The head of a greeting robot has a flat face and a flat back with this band between them, closing the top and sides. Two a year, indoors.

- Face and back are 3 mm panels; the head is 140 mm deep over both.
- Outline of the head, (from the middle, above the neck): (160, 0), (259, 103.5), (259, 226.5), (164, 327.5), and the same mirrored.
- The neck, between the two lowest corners, stays open for the mast and cables.
- A 6 mm plywood frame sits inside each end of the band and is glued to it.
- A snap-in rocker switch (opening 19.2 × 12.9, long side front to back) and a volume control (M7 bush) go in the lower left slope, as visitors see it: 110 and 85 mm up the slope from the neck, 105 and 90 mm behind the face's front.
- It carries the back panel and these two controls, under 1 kg in all.

The shape is a strip folded along six parallel lines, so I cut it flat and bend it hot over a former. ABS sheet of 2 mm softens evenly, needs no paint and is stiff enough, because the two frames hold its edges and the load is small.

The blank is about 1,132 × 134 mm: the head's depth less both panels. It runs in one piece from one side of the neck over the top to the other, so there is no seam to see. The bends turn between 43 and 47 degrees, with a 3 mm inside radius, and the blank's length allows for them.

Both openings are cut while the strip is flat: 19.2 × 12.9 mm for the switch and 7.2 mm for the volume control. They lie on a straight part of the slope, clear of the bend.

The part in build123d (millimetres):

```python
"""Head rim, top up: x runs from the middle and y back from the face's front; z = 0 is the underside of the top, 325.5 above the neck. HEAD gives heights above the floor."""

import math
from build123d import *

SIDES = (-1, 1)  # left and right, as a visitor sees them
SKIN = 3
SHEET, FOLD_R = 2, 3  # the ABS sheet, and the inside radius of its hot bends
ROCKER_HOLE = (19.2, 12.9)
NECK_Z, NECK_GAP = 969, 1.5  # the mast carries the head, clear of the shoulders
HEAD = [(160, NECK_Z + NECK_GAP), (259, 1074), (259, 1197), (164, 1298)]
HEAD_DEEP = 140
HEAD_SWITCH_AT, KNOB_AT, KNOB_HOLE = (110, 105), (85, 90), 7.2  # along the lower left edge, and deep


def tan(angle):
    return math.tan(math.radians(angle))


def allowance(angle, thick=SHEET, radius=FOLD_R, k=0.5):
    return math.radians(abs(angle)) * (radius + k * thick)


def fold(blank, bends, thick=SHEET, radius=FOLD_R, k=0.5):
    """Folds a flat blank along lines across x, given as (x, angle); the leg at x = 0 stays flat."""
    face, far, solids = blank.face(), 3000, []

    def between(a, b):
        return face & Face.make_rect(abs(b - a), far, Plane(((a + b) / 2, 0, 0)))

    ends = []
    for way in SIDES:
        lines = sorted((b for b in bends if b[0] * way > 0), key=lambda b: abs(b[0]))
        starts = [x - way * allowance(angle, thick, radius, k) / 2 for x, angle in lines] + [way * far]
        ends.append(starts[0])
        place = Location()
        for (x, angle), start, stop in zip(lines, starts, starts[1:]):
            after = 2 * x - start
            across = between(start, after).bounding_box()
            section = Face.make_rect(across.size.Y, thick, Plane.YZ).moved(Location((start, across.center().Y, thick / 2)))
            pivot = Vector(start, 0, thick + radius if angle > 0 else -radius)
            solids.append(Solid.revolve(section, abs(angle), Axis(pivot, (0, -way * angle, 0))).moved(place))
            place *= Pos(pivot) * Rot(0, -way * angle, 0) * Pos(-pivot) * Pos(start - after, 0, 0)
            solids.append(Solid.extrude(between(after, stop).face(), (0, 0, thick)).moved(place))
    return Solid.extrude(between(*ends).face(), (0, 0, thick)).fuse(*solids, tol=1e-4).clean()


JAW, TEMPLE, BROW, CROWN = *zip(HEAD, HEAD[1:]), (HEAD[-1], (0, HEAD[-1][1]))


def rim_blank():
    """From the middle of the crown down both sides to the neck; y is the depth."""
    edges = (CROWN, BROW, TEMPLE, JAW)
    slopes = [math.degrees(math.atan2(b[1] - a[1], b[0] - a[0])) for a, b in edges]
    x, bends = 0, []
    for edge, angle in zip(edges, (a - b for a, b in zip(slopes, slopes[1:]))):
        setback = (FOLD_R + SHEET) * tan(angle / 2)
        x += math.dist(*edge) - setback
        bends += [(s * (x + allowance(angle) / 2), -angle) for s in SIDES]
        x += allowance(angle) - setback
    neck = x + math.dist(*JAW)
    with BuildSketch() as blank:
        with Locations((0, HEAD_DEEP / 2)):
            Rectangle(2 * neck, HEAD_DEEP - 2 * SKIN)
        with Locations((HEAD_SWITCH_AT[0] - neck, HEAD_SWITCH_AT[1])):
            Rectangle(*ROCKER_HOLE, rotation=90, mode=Mode.SUBTRACT)
        with Locations((KNOB_AT[0] - neck, KNOB_AT[1])):
            Circle(KNOB_HOLE / 2, mode=Mode.SUBTRACT)
    return blank.sketch, bends


with BuildPart() as rim:
    add(fold(*rim_blank()))

result = rim.part
```
